This part carries a 1 kW servo motor on its machine and holds the shaft's front bearing. Measure from the mounting face, rearward positive.

- Machine: 100 mm square face, pilot 95 h7 standing 3 mm forward, four M8 screws in 9 mm holes on a 115 circle, on the diagonals.
- Shaft seal: 45 outside, 7 wide, from -3 to 4.
- Bearing: 62 outside, 16 wide, from 6.5 to 22.5. A flat retainer clamps its rear face with four M4 screws on a 72 circle, on the square's centre lines.
- Motor frame: joint at 19, bore 90, sealed to IP65. Four M4 tie bolts at ±26.5 and ±44 arrive from behind; their tips reach 10.7.

The bearing brings 1,023 N radially, and axially up to 266 N forward or 126 N rearward. Reaction torque peaks at 7.95 N m. Expect oil mist and about 95 °C. We need 12,000 a year.

The part needs accurate seats inside a shape full of ribs. At 12,000 a year that means an A380 die casting, with 0.5 mm of stock on its turned faces.

The plate is 10 mm thick, spot-faced 16.5 mm so that M8 washers lie flat. Behind it a collar runs to the joint at 19 and gives the tie bolts 8.3 mm of thread, about two diameters.

The bearing hub is 70 mm outside at its mouth, leaving 4 mm round the seat, and thickens towards its root. Four 7 mm ribs tie it to the rim and take the retainer's screws. Pockets from both sides leave a 3 mm web, which avoids a thick lump that would cast porous.

The hub ends at 22.3, so the bearing stands 0.2 mm proud and the retainer always clamps it. The shoulder is relieved inside 55 mm and touches only the outer ring.

An 89.97 mm spigot, 4.5 mm long, centres the frame. Its groove takes a 1.5 mm O-ring, squeezed to 1.15. Paint stays off fits and joints.

CAD program (CadQuery, mm):

```python
"""Front flange."""

import math
import cadquery as cq

DRAFT = 1  # outside of castings and mouldings
CORE_DRAFT = 3  # inside of castings
STOCK = 0.5  # machining stock on castings
CORED_LEAD = (1.25, 1.55, 6)  # cast start of an M4 hole: radii and depth
LEAD_IN = 0.5
FILLET = 1.5
BLEND = 1  # outside edges of castings and mouldings
PITCH = {2: 0.4, 3: 0.5, 4: 0.7, 5: 0.8, 6: 1}
FLANGE, FLANGE_T, FLANGE_CORNER_D = 100, 10, 135
MOUNT_PCD, MOUNT_HOLE = 115, 9
MOUNT_SPOT_D = 16.5  # spot face for an ISO 7089 M8 washer, flush with the plate
FLANGE_BREAK = 0.4  # chamfer round the mounting face and at both mouths of its holes
PILOT_D, PILOT_H, PILOT_PLAY = 95, 3, 0.02  # h7
POCKETS, POCKET_R, POCKET_DEPTH, RIB = 8, (27, 45), 5, 4
FRONT_HUB_D, HUB_RIB, RIB_CORE_PCD = 71, 7, 82  # the four ribs round the hub take the retainer's screws
SEAL = (30, 45, 7)  # shaft, bore, width; its spring faces the driven machine, whose oil it keeps out
SEAL_LIP_D = 42  # the wall behind the seal
FRAME_AT = 19
CROWN_R = 135
RECESS, RECESS_R = 32, 8.5  # the corners make room for the mounting bolts
BORE = 90
BOLT_PITCH = (53, 88)
BOLT_THREAD = 9.5
BOLT_CORE_D, PIN_CORE_D = 4.4, 4
COLLAR_CORES, CORNER_CORES = ((86, 49), (90, 33), (32, 92), (58, 76.5), (76.5, 58)), (79, 66)  # pitches of the pins that core the flange
SPIGOT_L, SPIGOT_BORE, SPIGOT_PLAY = 4.5, 85, 0.03
O_GROOVE_D = 87.7
O_GROOVE_W = 2
O_GROOVE_LAND = 1
FRONT_BEARING, FRONT_BEARING_AT = (30, 62, 16), 6.5  # 6206, locates the rotor
RETAINER_PCD = 72
RETAINER_THREAD = 9
RETAINER_NIP = 0.2  # the 6206 stands so far out of its seat, so that the retainer clamps even the narrowest


def polar(radius, angle):
    return radius * math.cos(math.radians(angle)), radius * math.sin(math.radians(angle))


def circle_of(pcd, count, turn=0):
    return [polar(pcd / 2, turn + k * 360 / count) for k in range(count)]


def corners(across, along):
    return [(a * across / 2, b * along / 2) for a, b in ((1, 1), (-1, 1), (-1, -1), (1, -1))]


def lean(depth, angle=CORE_DRAFT):
    return depth * math.tan(math.radians(angle))


MOUNT_HOLES = circle_of(MOUNT_PCD, 4, 45)
BOLTS = corners(*BOLT_PITCH)
RETAINER_SCREWS = circle_of(RETAINER_PCD, 4)


def level(z):
    return cq.Workplane("XY", origin=(0, 0, z))


def revolved(points):
    """A half section, radius and z, turned about the z axis."""
    return cq.Workplane("XZ").polyline(points).close().revolve(360, (0, 0, 0), (0, 1, 0))


def cones(points, z, bottom, top, height):
    """Cones that stand on the level z."""
    cone = cq.Solid.makeCone(bottom, top, height)
    return level(z).pushPoints(points).eachpoint(lambda loc: cone.moved(loc), True)


def drill_depth(size, thread):
    """Length of the tap drill's full diameter for a blind thread."""
    return thread + 2 * PITCH[size]


def tapped_hole(size, thread):
    """A blind tapped hole that runs from z = 0 toward -z."""
    core, depth = (size - PITCH[size]) / 2, drill_depth(size, thread)
    return revolved([(0, 0), (size / 2, 0), (size / 2, -thread), (core, -thread), (core, -depth), (0, -depth - lean(core, 20))])


def ring_pockets(inner, outer, count, rib):
    """Pockets between two circles, parted by radial ribs, the first of them on +x."""
    return (
        cq.Sketch()
        .circle(outer)
        .circle(inner, mode="s")
        .parray(outer / 2, 0, 360, count)
        .rect(outer + rib, rib, mode="s")
        .reset()
        .vertices()
        .fillet(2.2)
    )


def core_out(sketch, z, depth, draft=CORE_DRAFT, radius=1):
    """A sketch drawn out along z, with draft and a rounded far edge: the die's cores for pockets, or a cast plate."""
    cores = level(z).placeSketch(sketch).extrude(abs(depth), taper=draft).faces(">Z").edges().fillet(radius)
    return cores.mirror("XY", (0, 0, z)) if depth < 0 else cores


def crowned(z, wide, high):
    """The body's section before its corners are recessed: flat above and below, crowned at the sides."""
    x, y = wide / 2 - CROWN_R + math.sqrt(CROWN_R**2 - (high / 2) ** 2), high / 2
    return (
        level(z)
        .moveTo(-x, -y)
        .lineTo(x, -y)
        .threePointArc((wide / 2, 0), (x, y))
        .lineTo(-x, y)
        .threePointArc((-wide / 2, 0), (-x, -y))
        .close()
    )


def recesses(inner):
    return (
        cq.Sketch()
        .push(corners(2 * inner + RECESS, 2 * inner + RECESS))
        .rect(RECESS, RECESS)
        .reset()
        .vertices()
        .fillet(RECESS_R)
    )


def spigot_line(face, way):
    """A spigot with its O-ring groove, from the joint face to the tip."""
    r, groove, end = (BORE - SPIGOT_PLAY) / 2, O_GROOVE_D / 2, O_GROOVE_LAND + O_GROOVE_W
    steps = [(r, 0), (r, O_GROOVE_LAND), (groove, O_GROOVE_LAND), (groove, end), (r, end), (r, SPIGOT_L - LEAD_IN), (r - LEAD_IN, SPIGOT_L)]
    return [(radius, face + way * z) for radius, z in steps]


SEAL_FLOOR_AT = SEAL[2] - PILOT_H
RETAINER_AT = FRONT_BEARING_AT + FRONT_BEARING[2]
FRONT_HUB_AT = RETAINER_AT - RETAINER_NIP
SHOULDER_R, SHOULDER_RELIEF = 27.5, 0.5  # the flange's shoulder touches the outer ring only


def cut_face_cores(casting):
    """Pins in the mounting face: they core the bolts' bosses up to the thread, and the roots of the corners and of the hub's ribs."""
    depth = FRAME_AT - BOLT_THREAD + STOCK
    corner_pins = corners(*CORNER_CORES) + corners(*CORNER_CORES[::-1])
    return (
        casting
        .cut(cones(BOLTS, -STOCK, BOLT_CORE_D / 2 + lean(depth), BOLT_CORE_D / 2, depth))
        .cut(cones(corner_pins, -STOCK, PIN_CORE_D / 2, PIN_CORE_D / 2 - lean(POCKET_DEPTH), POCKET_DEPTH + STOCK))
        .cut(cones(circle_of(RIB_CORE_PCD, len(RETAINER_SCREWS)), 0, PIN_CORE_D / 2, PIN_CORE_D / 2 - lean(FRAME_AT - RIB), FRAME_AT - RIB))
    )


def flange_outline():
    return cq.Sketch().rect(FLANGE, FLANGE).circle(FLANGE_CORNER_D / 2, mode="i").vertices().fillet(2)


def flange_casting():
    seal, seat, hub, rim, pilot = SEAL[1] / 2 - STOCK, FRONT_BEARING[1] / 2 - STOCK, FRONT_HUB_D / 2, (SPIGOT_BORE - STOCK) / 2, PILOT_D / 2 + STOCK
    front, joint, tip, end = -PILOT_H - STOCK, FRAME_AT + STOCK, FRAME_AT + SPIGOT_L + STOCK, FRONT_HUB_AT + STOCK

    casting = (
        crowned(-STOCK, FLANGE - 0.3, FLANGE)
        .extrude(joint + STOCK, taper=DRAFT)
        .cut(core_out(recesses(RECESS), joint, FLANGE_T - joint, radius=FILLET))
        .cut(level(-STOCK).placeSketch(recesses(RECESS + 2 * FILLET)).extrude(joint))
        .union(core_out(flange_outline(), -STOCK, FLANGE_T + STOCK, DRAFT, BLEND))
        .union(revolved([(0, front), (pilot, front), (pilot + lean(PILOT_H), -STOCK), (0, -STOCK)]))
        .union(revolved([(0, joint), (BORE / 2 + STOCK + lean(SPIGOT_L), joint), (BORE / 2 + STOCK, tip), (rim + 0.1, tip), (rim, end), (0, end)]))
    )

    pockets = core_out(ring_pockets(*POCKET_R, POCKETS, RIB), front, POCKET_DEPTH + STOCK, 5, FILLET)
    casting = casting.cut(pockets.rotate((0, 0, 0), (0, 0, 1), 180 / POCKETS))
    hub_pockets = ring_pockets(hub - STOCK, rim - 0.1, len(RETAINER_SCREWS), HUB_RIB)
    casting = casting.cut(core_out(hub_pockets, end, FRONT_BEARING_AT - 1.5 - end, 2 * DRAFT))

    lip, floor = SEAL_LIP_D / 2 - STOCK, FRONT_BEARING_AT + STOCK
    bore = revolved([(0, front), (seal + 0.1, front), (seal - 0.2, SEAL_FLOOR_AT - STOCK), (lip + 0.2, SEAL_FLOOR_AT - STOCK), (lip, floor),
                     (seat - 0.3, floor), (seat + 0.25, end), (0, end)])
    # the corner at the foot of the bearing's seat
    bore = bore.edges("%CIRCLE").filter(lambda edge: math.isclose(edge.radius(), seat - 0.3, abs_tol=1e-5)).fillet(1)
    casting = casting.cut(bore)

    casting = casting.cut(cones(MOUNT_HOLES, -STOCK, MOUNT_HOLE / 2 - 2 * STOCK, MOUNT_HOLE / 2 - STOCK, FLANGE_T + STOCK))
    casting = cut_face_cores(casting)
    collar_pins = [point for pitch in COLLAR_CORES for point in corners(*pitch)]
    return (
        casting
        .cut(cones(BOLTS, joint - CORED_LEAD[2], *CORED_LEAD))
        .cut(cones(RETAINER_SCREWS, end - CORED_LEAD[2], *CORED_LEAD))
        .cut(cones(collar_pins, RIB, PIN_CORE_D / 2 - lean(joint - RIB), PIN_CORE_D / 2, joint - RIB))
    )


seal, seat, pilot, lip = SEAL[1] / 2, FRONT_BEARING[1] / 2, (PILOT_D - PILOT_PLAY) / 2, SEAL_LIP_D / 2
turned = [(FLANGE, 0), (pilot, 0), (pilot, LEAD_IN - PILOT_H), (pilot - LEAD_IN, -PILOT_H),
          (seal + 0.3, -PILOT_H), (seal, 1 - PILOT_H), (seal, SEAL_FLOOR_AT), (lip, SEAL_FLOOR_AT),
          (lip, FRONT_BEARING_AT - SHOULDER_RELIEF), (SHOULDER_R - SHOULDER_RELIEF, FRONT_BEARING_AT - SHOULDER_RELIEF), (SHOULDER_R, FRONT_BEARING_AT), (seat, FRONT_BEARING_AT),
          (seat, FRONT_HUB_AT - LEAD_IN), (seat + LEAD_IN, FRONT_HUB_AT), (SPIGOT_BORE / 2, FRONT_HUB_AT), (SPIGOT_BORE / 2, FRAME_AT + SPIGOT_L),
          *spigot_line(FRAME_AT, 1)[::-1], (FLANGE, FRAME_AT)]

flange = (
    flange_casting()
    .intersect(revolved(turned))
    .cut(level(0).pushPoints(MOUNT_HOLES).circle(MOUNT_HOLE / 2).extrude(2 * FRAME_AT, both=True))
    .cut(level(FLANGE_T).pushPoints(MOUNT_HOLES).circle(MOUNT_SPOT_D / 2).extrude(FRAME_AT))
)

mounting_face = min(flange.faces("|Z").vals(), key=lambda face: abs(face.Center().z))
mouths = [edge for edge in flange.edges("%CIRCLE").vals() if math.isclose(edge.radius(), MOUNT_HOLE / 2)]
flange = flange.newObject([*mounting_face.outerWire().Edges(), *mouths]).chamfer(FLANGE_BREAK)

screw_hole = tapped_hole(4, RETAINER_THREAD).val()
flange = (
    flange
    .cut(level(0).pushPoints(BOLTS).circle(4 / 2).extrude(2 * FRAME_AT, both=True))
    .cut(level(FRONT_HUB_AT).pushPoints(RETAINER_SCREWS).eachpoint(lambda loc: screw_hole.moved(loc), True))
)

result = flange
```
